Receiver antennas on a quadcopter work best away from its battery and boards. This part holds one antenna out from the side of the deck. The datum is the axis of a deck screw, at the deck's underside.

- Mounting: an M3 screw clamps the part between the deck and a 5 mm post below. The deck has a recess 1 mm deep and 9.8 mm wide, closed 4.6 mm behind the screw, where its corners have a 3.1 mm radius, and open outward. The deck is 3 mm thick and ends 4.6 mm outward of the screw. The post must also seat flush.
- Antenna: tied on at least 18 mm out and 13 mm up, and it must not slip along the part.
- Propeller: nothing more than 32 mm out from the screw.
- Knock: 30 N downward at the tip, without lasting bend.
- The same part serves left and right, 400 a year, outdoors.

The recess sets the sheet at 1 mm, so strength has to come from the material. A 30 N knock at the tip acts about 23 mm beyond the post's edge. On the 9.6 mm wide foot that gives 687 / 1.6 = 430 MPa. Stainless spring steel 301 takes this elastically and needs no coating outdoors.

The blank is cut by laser and bent once, upward by 50 degrees, with a 4 mm inside radius to suit hard strip. The foot fills the recess with 0.1 mm of play on each side, which keeps the horn from turning about its single screw.

The blade tapers as the bending moment falls. Near its end it narrows to a neck 2.8 mm wide, about 21 mm out and 15 mm up, with a wider tip beyond it, so a tie can't slide off. The tip lies 25 mm out, inside the propeller limit. The shape is symmetrical and fits both sides.

The model, in CadQuery:

```python
"""Antenna horn. The origin is the corner of the bend, level with the deck's underside and 8.7 mm outward (+x) of the screw's axis."""

import math
import cadquery as cq

SHEET_T = 1
M3_CLEAR = 3.2
BEND_R = 4 * SHEET_T
HORN_RISE = 50
HORN_BEND_AT = 8.7
HORN_HEEL = 4.5
HORN_W, HORN_L, HORN_HEEL_R = 9.6, 26, 3
HORN_BLADE = [(18.2, 2.6, 0.3), (19.1, 1.4, 0.3), (21.2, 1.4, 0.3), (21.9, 2.1, 0.3), (HORN_L, 1.8, 1.7)]


def tan(degrees):
    return math.tan(math.radians(degrees))


def both_sides(half):
    """A whole outline from its right half."""
    return half + [(x, -y, r) for x, y, r in reversed(half)]


def profile(corners):
    """A sketch through rounded corners."""
    points = [c[:2] for c in corners]
    sketch = cq.Sketch().polygon(points + points[:1])
    for x, y, r in corners:
        if r:
            sketch.vertices(cq.selectors.NearestToPointSelector((x, y, 0))).fillet(r).reset()
    return sketch


def setback(angle):
    """How far a bend reaches to each side of the corner of the sheet's underside."""
    return (BEND_R + SHEET_T) * tan(angle / 2)


start = setback(HORN_RISE)

# The foot and the blade, each measured from the bend.
foot_outline = profile(both_sides([(-HORN_BEND_AT - HORN_HEEL, HORN_W / 2, HORN_HEEL_R), (-start, HORN_W / 2, 0)]))
blade_outline = profile(both_sides([(start, HORN_W / 2, 0), *HORN_BLADE]))

foot = (
    cq.Workplane("XY")
    .placeSketch(foot_outline)
    .extrude(SHEET_T)
    .faces(">Z")
    .workplane(origin=(-HORN_BEND_AT, 0, 0))
    .hole(M3_CLEAR)
)

bend = (
    cq.Workplane("YZ", origin=(-start, 0, 0))
    .moveTo(0, SHEET_T / 2)
    .rect(HORN_W, SHEET_T)
    .revolve(HORN_RISE, (0, SHEET_T + BEND_R), (-1, SHEET_T + BEND_R))
)

blade = (
    cq.Workplane("XY")
    .placeSketch(blade_outline)
    .extrude(SHEET_T)
    .rotate((0, 0, 0), (0, 1, 0), -HORN_RISE)
)

result = foot.union(bend).union(blade)
```
